- Rear wall of an oil-filled gear case at a robot's elbow; it also carries three motors. The shoulder swings its mass.
- Datum: the forearm's roll axis on the rear face. Positions are across/up, depth runs forward, in mm.
- Behind: aluminium elbow housing with M8 threads at −86/28, −88/0, −86/−30, −86/−58, −80/−106, −46/−110, 76/−112 and 78/50, and 6 mm dowels at −100/0 and 60/−134.
- Motors on the rear face at 0/−90, 84.9/4.4 and 63.2/−56.9: spigot 50, M4 on a 70 circle, an O-ring under each spigot.
- On the axis: bearing 45 × 58 × 7 at depth 7–14. Behind it a 35 × 52 × 6 seal, fitted last, from the rear.
- At −57.4/−74.2: bearing 12 × 28 × 8 at depth 6–14.
- In front: aluminium gear housing, joined at depth 45 by M8 screws at 111/129, 111/44, 111/−45, 96/−129, −10/−134, −108/−120, −111/−44, −102/62, −36/128 and 28/129, and 6 mm dowels at 70/129 and 45/−134.
- Also on the rear face: a vacuum unit on two M4 screws at −36/105 and 52/105.
- In the side at 119 across: an M10 × 1 breather 105 up and an M10 × 1 oil plug 72 up, both at depth 26.
- Bending up to 1,250 Nm.
- 400 yearly.

It is a wall, a bearing seat and a structural joint in one, and its mass counts. I sand-cast it in aluminium A356, like its neighbours, so the joints grow together.

The floor is 14 mm thick where it is machined. The M4 motor threads go 9 mm deep and their drill points end 3.6 mm short of the oil, as the floor there stays as cast, 15 mm thick. Each motor spigot has a 4 mm deep seat, which leaves room for the O-ring.

The eight M8 screws go in from the oil side. Each sits on a hardened washer bedded in flange sealant on both faces, or oil would leave through its 9 mm hole. Their upper pair stands about 148 mm from the lower row, so 1,250 Nm pulls each of the two with about 4 kN, well within an M8.

On the axis, a 58 mm bore from the front takes the bearing and a 52 mm bore from behind takes the seal. The 3 mm step between them is the bearing's shoulder.

One dowel sits in a hole and the other in a slot, so small errors in their distance don't jam the joint.

The model, in CadQuery:

```python
"""Gear plate. X runs forward along the roll axis, Y across to the left, Z up; the rear face lies at x = 160."""

import math
import cadquery as cq


def ring(circle, count, start=0.0, centre=(0, 0)):
    """Evenly spaced places on a bolt circle."""
    turns = [math.radians(start + 360 * k / count) for k in range(count)]
    return [(centre[0] + circle / 2 * math.cos(t), centre[1] + circle / 2 * math.sin(t)) for t in turns]


def polar(radius, angle):
    return ring(2 * radius, 1, angle)[0]


def corner_angle(a, b, opposite):
    return math.degrees(math.acos((a * a + b * b - opposite * opposite) / (2 * a * b)))


def centres(a, b):
    return a["module"] * (a["teeth"] + b["teeth"]) / 2


STOCK, DRAFT = 3, 1.5
DOWEL_SLOT = (6, 7)
PITCH = {3: 0.5, 4: 0.7, 5: 0.8, 6: 1, 8: 1.25, 10: 1.5, 12: 1.75, 16: 2}
CLEAR = {3: 3.4, 4: 4.5, 5: 5.5, 6: 6.6, 8: 9, 10: 11, 12: 13.5, 16: 17.5}
PLUG = 10
PLUG_PITCH = 1
DRILL_POINT, JIG_POINT = 140, 118
WRIST_MOTOR = dict(spigot=50, circle=70, screw=4)
PILOT_SEAT = 4
PLATE_BEARING = dict(bore=45, outside=58, width=7)
CLUSTER_BEARING = dict(bore=12, outside=28, width=8)
PLATE_SEAL = dict(bore=35, outside=52, width=6)  # before it is fitted, its 52 mm seat lets a sleeve reach the inner ring of the plate's bearing
PLATE_BACK = 160
PLATE_FLOOR = 174
CASE_SEAM = 205
CASE_OUTLINE = [(122, 140, 14), (-42, 140, 30), (-122, 58, 30), (-122, -145, 36), (100, -145, 20), (122, -108, 20)]
CASE_ROOM = [(99, 117, 22), (-32, 117, 22), (-99, 52, 22), (-99, -122, 30), (84, -122, 16), (99, -96, 16)]
CASE_SCREWS = [(111, 129), (111, 44), (111, -45), (96, -129), (-10, -134), (-108, -120), (-111, -44), (-102, 62), (-36, 128), (28, 129)]
CASE_DOWELS = [(70, 129), (45, -134)]
PLATE_SCREWS = [(-86, 28), (-88, 0), (-86, -30), (-86, -58), (-80, -106), (-46, -110), (76, -112), (78, 50)]
PLATE_DOWELS = [(-100, 0), (60, -134)]
VALVE_AT = (8, 105)
VALVE_SCREWS = [(VALVE_AT[0] + y, VALVE_AT[1]) for y in (-44, 44)]
MOTOR_PINION = dict(module=1, teeth=17)
INPUT_GEAR_5, INPUT_GEAR_6 = dict(module=1, teeth=153), dict(module=1, teeth=153)
CLUSTER_WHEEL, CLUSTER_PINION, SPINDLE_GEAR = dict(module=1, teeth=102), dict(module=1.25, teeth=14), dict(module=1.25, teeth=136)
MOTOR_5_AT = polar(centres(MOTOR_PINION, INPUT_GEAR_5), 3)
MOTOR_6_AT = polar(centres(MOTOR_PINION, INPUT_GEAR_6), -42)
MOTOR_4_AT = (0, -90)
CLUSTER_REACH = centres(CLUSTER_PINION, SPINDLE_GEAR)
CLUSTER_ANGLE = -90 - corner_angle(-MOTOR_4_AT[1], CLUSTER_REACH, centres(MOTOR_PINION, CLUSTER_WHEEL))
CLUSTER_AT = polar(CLUSTER_REACH, CLUSTER_ANGLE)
WRIST_MOTORS = [MOTOR_4_AT, MOTOR_5_AT, MOTOR_6_AT]
INNER_SHAFT_START = 167
CLUSTER_START = 166
AXES = {"X": cq.Vector(1, 0, 0), "Y": cq.Vector(0, 1, 0), "Z": cq.Vector(0, 0, 1)}


def point_on(side, level, at):
    """The point at that level along the side's axis; "at" gives the other two coordinates."""
    u, v = at
    points = {"X": (level, u, v), "Y": (u, level, v), "Z": (u, v, level)}
    return cq.Vector(*points[side[1]])


def seat_plane(side, level, at=(0, 0)):
    normal = AXES[side[1]] * (1 if side[0] == "+" else -1)
    return cq.Plane(point_on(side, level, at), AXES["Y" if side[1] == "X" else "X"], normal)


def seated(tool, side, level, places=((0, 0),)):
    """Copies of a body that was drawn from z = 0 downward, one at each place on a side."""
    return [tool.val().moved(cq.Location(seat_plane(side, level, at))) for at in places]


def outline(corners):
    """A closed wire through corners (u, v, radius)."""
    face = cq.Face.makeFromWires(cq.Wire.makePolygon([cq.Vector(u, v, 0) for u, v, _ in corners], close=True))
    for u, v, radius in corners:
        corner = min(face.Vertices(), key=lambda vertex: (vertex.Center() - cq.Vector(u, v, 0)).Length)
        face = face.fillet2D(radius, [corner])
    return face.outerWire()


def revolved(corners):
    """A body of revolution from corners (radius, level)."""
    return cq.Workplane("XZ").polyline(corners).close().revolve(360, (0, 0, 0), (0, 1, 0))


def prism(corners, depth, draft, edge):
    """An outline extruded downward, with draft and a rounded far edge."""
    near = outline(corners)
    far = near.offset2D(-depth * math.tan(math.radians(draft)), "intersection")[0].translate(cq.Vector(0, 0, -depth))
    return cq.Workplane(obj=cq.Solid.makeLoft([near, far])).faces("<Z").edges().fillet(edge)


def bore(side, size, top, bottom, places=((0, 0),), lead=0):
    r, depth = size / 2, abs(bottom - top)
    mouth = [(r + lead, 0), (r, -lead)] if lead else [(r, 0)]
    return seated(revolved([(0, 0), *mouth, (r, -depth), (0, -depth)]), side, top, places)


def drill(side, size, top, bottom, places, pilot=None, extra=0, angle=DRILL_POINT):
    """Drilled holes; a pilot drill may go deeper by "extra"."""
    r, depth = size / 2, abs(bottom - top)
    tip = (pilot or size) / 2
    deep = depth + extra
    step = [(tip, -depth), (tip, -deep)] if extra else []
    point = tip / math.tan(math.radians(angle / 2))
    return seated(revolved([(0, 0), (r, 0), (r, -depth), *step, (0, -deep - point)]), side, top, places)


def tap(side, size, top, bottom, places, pitch):
    return drill(side, size, top, bottom, places, round(size - pitch + 0.01, 1), 2.5 * pitch)


def ream(side, size, top, bottom, places):
    return drill(side, size, top, bottom, places, size - 0.2, 1)


def hole_and_slot(side, top, bottom, pair):
    """For a pair of dowels: a reamed hole, and a short slot that points to it."""
    width, length = DOWEL_SLOT
    seen = seat_plane(side, top, pair[0]).toLocalCoords(point_on(side, top, pair[1]))
    angle = math.degrees(math.atan2(seen.y, seen.x))
    slot = cq.Workplane("XY").slot2D(length, width, angle).extrude(-abs(bottom - top))
    return seated(slot, side, top, pair[:1]) + ream(side, width, top, bottom, pair[1:])


WRIST_MOTOR_SCREWS = [at for motor in WRIST_MOTORS for at in ring(WRIST_MOTOR["circle"], 4, 45, motor)]
PLATE_PLUGS = [(186, 105), (186, 72)]
GEAR_PLATE_CUTS = [
    # rear side
    *bore("-X", WRIST_MOTOR["spigot"], PLATE_BACK, PLATE_BACK + PILOT_SEAT, WRIST_MOTORS, lead=0.5),
    *bore("-X", 27, PLATE_BACK + PILOT_SEAT, PLATE_FLOOR + 6, WRIST_MOTORS),
    *bore("-X", PLATE_SEAL["outside"], PLATE_BACK, INNER_SHAFT_START + 1, lead=0.5),
    *tap("-X", WRIST_MOTOR["screw"], PLATE_BACK, PLATE_BACK + 9, WRIST_MOTOR_SCREWS + VALVE_SCREWS, PITCH[4]),
    *hole_and_slot("-X", PLATE_BACK, PLATE_BACK + 9, PLATE_DOWELS),
    # front side
    *bore("+X", 84, PLATE_FLOOR + 1, PLATE_FLOOR),
    *bore("+X", 40, PLATE_FLOOR + 1, PLATE_FLOOR, [CLUSTER_AT]),
    *bore("+X", 18, PLATE_FLOOR + 16, PLATE_FLOOR, PLATE_SCREWS),
    *bore("+X", PLATE_BEARING["outside"], PLATE_FLOOR, INNER_SHAFT_START, lead=0.5),
    *bore("+X", CLUSTER_BEARING["outside"], PLATE_FLOOR, CLUSTER_START, [CLUSTER_AT], lead=0.5),
    *bore("+X", 22, CLUSTER_START, CLUSTER_START - 1, [CLUSTER_AT]),
    *tap("+X", 8, CASE_SEAM, CASE_SEAM - 18, CASE_SCREWS, PITCH[8]),
    *ream("+X", 6, CASE_SEAM, CASE_SEAM - 8, CASE_DOWELS),
    # plugs on the left
    *bore("+Y", 20, 123, 119, PLATE_PLUGS),
    *drill("+Y", 7, 119, 88, PLATE_PLUGS),
    *tap("+Y", PLUG, 119, 109, PLATE_PLUGS, PLUG_PITCH),
]
PLATE_CLAMPING = [PLATE_SCREWS[k] for k in (0, 4, 6, 7)]  # sunk for clamping on the mill
GEAR_PLATE_JIG = [
    *drill("-X", CLEAR[8], PLATE_BACK - STOCK - 1, PLATE_FLOOR + 2, PLATE_SCREWS),
    *drill("-X", 14, PLATE_BACK - STOCK, PLATE_BACK + 5, PLATE_CLAMPING, angle=JIG_POINT),
]


def gear_plate_skin():
    skin = prism(CASE_OUTLINE, CASE_SEAM - PLATE_BACK + 2 * STOCK, DRAFT, 5)
    return cq.Workplane(obj=seated(skin, "+X", CASE_SEAM + STOCK)[0])


def gear_plate_room():
    room = prism(CASE_ROOM, CASE_SEAM + 10 - (PLATE_FLOOR + 1), 2, 3)
    depth = CASE_SEAM + 10 - (PLATE_FLOOR + 12)
    cluster = revolved([(0, 0), (56, 0), (54.5, -depth), (0, -depth)]).faces("<Z").edges().fillet(2)
    spindle = cq.Workplane("YZ", origin=(PLATE_BACK - 10, 0, 0)).circle(38 / 2).extrude(PLATE_FLOOR + 2 - (PLATE_BACK - 10))
    return (
        cq.Workplane(obj=seated(room, "+X", CASE_SEAM + 10)[0])
        .union(cq.Workplane(obj=seated(cluster, "+X", CASE_SEAM + 10, [CLUSTER_AT])[0]))
        .union(spindle)
    )


# the casting, milled to its rear face and its seam
faced = cq.Workplane("YZ", origin=(PLATE_BACK, 0, 0)).rect(400, 400).extrude(CASE_SEAM - PLATE_BACK)
plate = gear_plate_skin().cut(gear_plate_room()).intersect(faced)

result = cq.Workplane(obj=plate.val().cut(*GEAR_PLATE_CUTS, *GEAR_PLATE_JIG)).clean()
```
